The visible face of a subwoofer's cone pumps the air and should look smooth. A foam surround with a 3 mm lip is glued behind its rim, from 210 mm diameter outward; the foam's roll rises from 222.6 mm. A bracing cone is made to follow the back of this part and is glued to it in two rings, 78 to 92 mm and 185 to 199 mm in diameter. It carries the coil's force. The box's air loads the face with about 5 kPa, alternating at up to 100 Hz. A thin 20 mm badge is stuck on, 85 mm from the centre. Weight counts, since it all has to be shaken, and no air may pass through.

A light, smooth, airtight face is one injection moulding in polypropylene, 1.2 mm thick. The sprue stands in the middle of the back, where it doesn't show. Glue holds poorly on bare polypropylene, so the back of the rim, both glue rings and the badge's seat must be flame-treated or primed shortly before gluing.

The shape is a shallow spherical bowl, 25 mm deep over 210 mm, which gives a radius of 233 mm. A curved shell takes the air load mostly as stretch: 0.005 × 233 / (2 × 1.2) = 0.5 MPa. A flat disc this thin would bend instead.

Round the bowl runs a flat rim out to 222 mm, 6 mm wide, as the glue face for the foam. It stops just short of the roll. The back follows the front at an even distance, so the bracing cone meets a plain sphere in both glue rings.

The badge gets a flat seat of 20.2 mm, sunk 0.15 mm at its centre. On a curved face a flat disc would touch only at its edge. About 0.8 mm of wall remains at the seat's rim.

The part in CadQuery (millimetres):

```python
"""Dish."""

import math
import cadquery as cq

DISH_R, BOWL_R, DISH_Z, BOWL_DEPTH, CONE_T = 111, 105, 13.5, 25, 1.2
BADGE_D = 20
BADGE_R = 85
BADGE_SUNK = 0.15
SPHERE = (BOWL_R**2 + BOWL_DEPTH**2) / (2 * BOWL_DEPTH)
SPHERE_Z = DISH_Z - BOWL_DEPTH + SPHERE


def bowl(r, behind=0):
    """Height of the dish's face at radius r, or of a surface so far behind it."""
    return SPHERE_Z - math.sqrt((SPHERE + behind) ** 2 - r**2)


def badge_place():
    tilt = -math.degrees(math.asin(BADGE_R / SPHERE))
    return cq.Location((BADGE_R, 0, bowl(BADGE_R)), (0, tilt, 0)) * cq.Location((0, 0, -BADGE_SUNK))


dish = (
    cq.Workplane("XZ")
    .moveTo(0, bowl(0))
    .threePointArc((BOWL_R / 2, bowl(BOWL_R / 2)), (BOWL_R, DISH_Z))
    .lineTo(DISH_R, DISH_Z)
    .lineTo(DISH_R, DISH_Z - CONE_T)
    .lineTo(BOWL_R, DISH_Z - CONE_T)
    .lineTo(BOWL_R - 0.2, bowl(BOWL_R - 0.2, CONE_T))
    .threePointArc((BOWL_R / 2, bowl(BOWL_R / 2, CONE_T)), (0, bowl(0, CONE_T)))
    .close()
    .revolve(360, (0, 0), (0, 1))
    .faces(">Z")
    .edges()
    .fillet(0.8)
)

# flat seat for the badge
seat = cq.Solid.makeCone(BADGE_D / 2 + 0.1, BADGE_D / 2 + 1.1, 1).moved(badge_place())

result = dish.cut(cq.Workplane(obj=seat))
```
